- Links a snow blade's cross beam to the front of a robot, as one of a pair 150 mm apart.
- Rear end: a 16 mm pin between two fixed lugs, 42 mm apart. A wall stands 48 mm behind the pin.
- Front end: the flat rear face of a 40 mm square steel beam, 290 mm ahead of the pin and level with it. The joint must be rigid.
- The arm swings 16 degrees up and 5 down, slowly, some hundred times a day.
- Worst load, from 1,000 N on the blade's corner: 3.2 kN along one arm, with 84 N m of vertical bending.
- Snow, grit and salt.
- 400 a year.

The arm is mostly a strut with some bending, so a hollow section suits it: S235 tube, 40 x 40 x 3, sawn to 312 mm. It fits the lugs with 1 mm to spare on each side and matches the beam's height, so its front end is welded all round.

The stresses are low: 3.2 kN over about 430 mm² is 7 MPa, and 84 N m on 4,800 mm³ adds 17.5 MPa. The pin presses on both 3 mm walls with 3,200 / (16 x 6) = 33 MPa, which a slow joint bears without a bush.

The 16.5 mm cross hole lies 22 mm from the rear end. The tube's corners then swing on a 30 mm radius and keep 18 mm from the wall behind. The larger hole allows for coating and for the scatter of a welded frame. The arm is powder coated.

The part in CadQuery (millimetres):

```python
"""Push arm. The origin is the middle of the tube, and Z runs to the rear.

LIFT is the pin's (y, z) and PUSH_BEAM_Y the y of the beam's middle, both on the robot, whose y runs to the rear and z up.
"""

import cadquery as cq

PIN_D = 16
PIVOT_HOLE = PIN_D + 0.5
LIFT = (-490, 190)
PUSH_TUBE = 40
PUSH_WALL = 3
PUSH_BEAM_Y = -800


def box_tube(w, h, wall, length):
    """Rectangular hollow section, centred along Z."""
    bore = (
        cq.Workplane("XY")
        .box(w - 2 * wall, h - 2 * wall, length)
        .edges("|Z")
        .fillet(0.5 * wall)
    )
    return cq.Workplane("XY").box(w, h, length).edges("|Z").fillet(1.5 * wall).cut(bore)


def cross_hole(at, d, length=100):
    return cq.Workplane("XZ", origin=at).circle(d / 2).extrude(length / 2, both=True)


PUSH_ARM_Y = (PUSH_BEAM_Y + PUSH_TUBE / 2, LIFT[0] + 22)
ends = PUSH_ARM_Y
drilled = [LIFT[0]]
d = PIVOT_HOLE
w = PUSH_TUBE
wall = PUSH_WALL

part = box_tube(w, PUSH_TUBE, wall, ends[1] - ends[0])
for y in drilled:
    part = part.cut(cross_hole((0, 0, y - sum(ends) / 2), d))

result = part
```
